Cables rise through the middle of a robot's oil-filled main reducer. This part keeps the oil away from them. z = 0 is the output face of the reducer's carrier, and z grows into the housing.

- It is held in the carrier, oil-tight. The carrier offers a recess 120 wide and 4 deep, then a 114 H7 bore to z = 31, whose mouth opens by 0.8 mm over 2, and beyond that a 116 bore.
- A gear with a 116 bore spins round it from z = 99 to 203.
- The housing turns round it at up to 17.5 rpm and carries a lip seal 110 x 130 x 12 at z = 205 to 217.
- It must stand out of the housing's deck, which ends at z = 237.
- The cables need 76 mm clear, inside a plastic liner with a 12 mm wall. The liner is pushed in from the far end and has an O-ring.
- It goes in from the output face.
- 800 a year.

Seal and liner settle the two main diameters: 110 outside for the lip, and 76 + 2 × 12 = 100 inside. The wall is 5 mm. I turn the part from hollow C45 bar, which can be hardened where the lip runs; that track is then ground.

The tube enters through the carrier with its track first. If its seat were also 110, the track would be dragged through a press fit and scratched. So the seat steps up to 114.04, which gives 0.04 mm of press in the tightest H7 bore and 0.005 in the widest, and the track passes with 2 mm to spare all round.

A collar, 119 across and 4 thick, sets the depth in the recess. A groove in the seat, 4 wide and 2.4 deep, takes an O-ring, because a press fit alone may weep. The gear's bore clears the track by 3 mm.

The tube is 241 long and ends 4 mm above the deck. Its mouth opens by 0.7 mm over 2.5, about 16°, so that the liner's O-ring isn't cut.

The outside of that end enters the lip seal from the oil side. A chamfer of 1 mm would begin at 108, where handbooks want 104.5 or less for a 110 lip: the edge can then fold the lip back, and the seal leaks. So the chamfer is 2.75 mm, over a length of 6, and begins at 104.5. That still leaves a rim of 1.55 mm round the mouth.

CAD program (CadQuery, mm):

```python
"""A1 cable tube, drawn in the reducer's frame: the carrier's output face is at z = 62, and +z points out of the housing, against the brief's z."""

import cadquery as cq

SHANK_PRESS = 0.04
SEAL_GROOVE = 4
SEAL_DEPTH = 2.4
RAMP, RAMP_LENGTH = 0.7, 2.5  # ISO 3601-2 lead-in of 16 degrees, where an O-ring enters a bore
LIP_RAMP, LIP_RAMP_LENGTH = 2.75, 6  # lead-in from 104.5, where the tube enters its 110 lip seal
PILOT = 4

back, out, deck = 55, 62, -175
tube_bore, seal_track, tube_collar = 100, 110, 119
tube_seat = seal_track + 4  # wider than the seal's track, which so passes the carrier untouched
race_width = round((back + out) / 7)  # width of a main bearing
front = out - PILOT - 10 - race_width  # where the front bearing begins
end = deck - 4


def cable_tube_profile():
    r, seat, collar = seal_track / 2, (tube_seat + SHANK_PRESS) / 2, tube_collar / 2
    return [(r - LIP_RAMP, end), (r, end + LIP_RAMP_LENGTH), (r, front - 4), (seat, front + 2), (seat, out - PILOT),
            (collar, out - PILOT), (collar, out)]


def tube_groove():
    """An O-ring seals the tube's seat in the carrier."""
    return out - PILOT - 9


def tube_mouth():
    """The lead-in for the liner's O-ring."""
    bore = tube_bore / 2
    return [(bore + RAMP, end), (bore, end + RAMP_LENGTH)]


def groove(r, z, way=-1):
    """The points of an O-ring groove that begins at z."""
    return [(r, z), (r + way * SEAL_DEPTH, z), (r + way * SEAL_DEPTH, z + SEAL_GROOVE), (r, z + SEAL_GROOVE)]


outside, bore = cable_tube_profile(), tube_bore / 2
tube = (
    cq.Workplane("XZ")
    .polyline([*tube_mouth()[::-1], *outside[:4], *groove(outside[3][0], tube_groove()), *outside[4:], (bore, out)])
    .close()
    .revolve(360, (0, 0, 0), (0, 1, 0))
)

result = tube
```
